The drive unit of a tow tractor swings on its springs inside a folded steel yoke. Two cross pins join them: one is the pivot, the other stops the travel. One design should serve both places; that makes 600 a year.

Measure from the yoke's middle. Its cheeks are 6 mm thick, with outer faces at ±80 mm. At the pivot the cheeks have 16 mm holes, and the swinging arm brings two bronze bushes, 16 mm bore, from 65.5 to 73.5 mm on each side. At the stop, the arm's own 6 mm cheeks have 16 mm holes, centred at ±68.5 mm, and the yoke has curved slots 17 mm wide.

Each yoke cheek takes up to 1,000 N. The motion is small, a few degrees, but constant. Fitters push the pins in from the side and must be able to remove them for service.

The pin carries its load close to the cheeks, so bending is mild. At the stop the lever is 77 − 68.5 = 8.5 mm, and 1,000 × 8.5 / 398 gives 21 MPa. Wear and fit matter more than strength. I choose C45 bright bar, ground to 15.95 mm, which leaves 0.05 mm in the bushes, and blackened against rust.

To go in from the side, the pin has one outside diameter and no head. An E-clip outside each cheek holds it. The grooves are 12 mm in diameter and 1.35 mm wide, and their inner edges are at ±80.5 mm. That leaves 0.5 mm at each cheek, so the clips never pinch the yoke.

Beyond each groove a 3.15 mm end, chamfer included, backs the clip, which makes the pin 170 mm long. Chamfers of 1 mm at both ends help it through the bushes. It is symmetrical, so it can't be fitted the wrong way round.

The part in CadQuery (millimetres):

```python
"""Swing pin."""

import cadquery as cq

YOKE_HALF = 80
PIVOT_D, PIVOT_PLAY, END_PLAY = 16, 0.05, 0.5
E_CLIPS = {12: (23, 1.3), 9: (18.5, 1.1)}  # DIN 6799 by groove: outside, thickness

CLIP_GROOVE = E_CLIPS[12][1] + 0.05
SWING_GRIP = YOKE_HALF + END_PLAY
half_grip = SWING_GRIP

diameter, groove, end = PIVOT_D - PIVOT_PLAY, half_grip + CLIP_GROOVE, half_grip + 4.5
pin = cq.Workplane("XY").cylinder(2 * end, diameter / 2).faces("|Z").edges().chamfer(1)
for low in (-groove, half_grip):
    ring = cq.Workplane("XY", origin=(0, 0, low)).circle(PIVOT_D).circle(12 / 2).extrude(CLIP_GROOVE)
    pin = pin.cut(ring)

result = pin
```
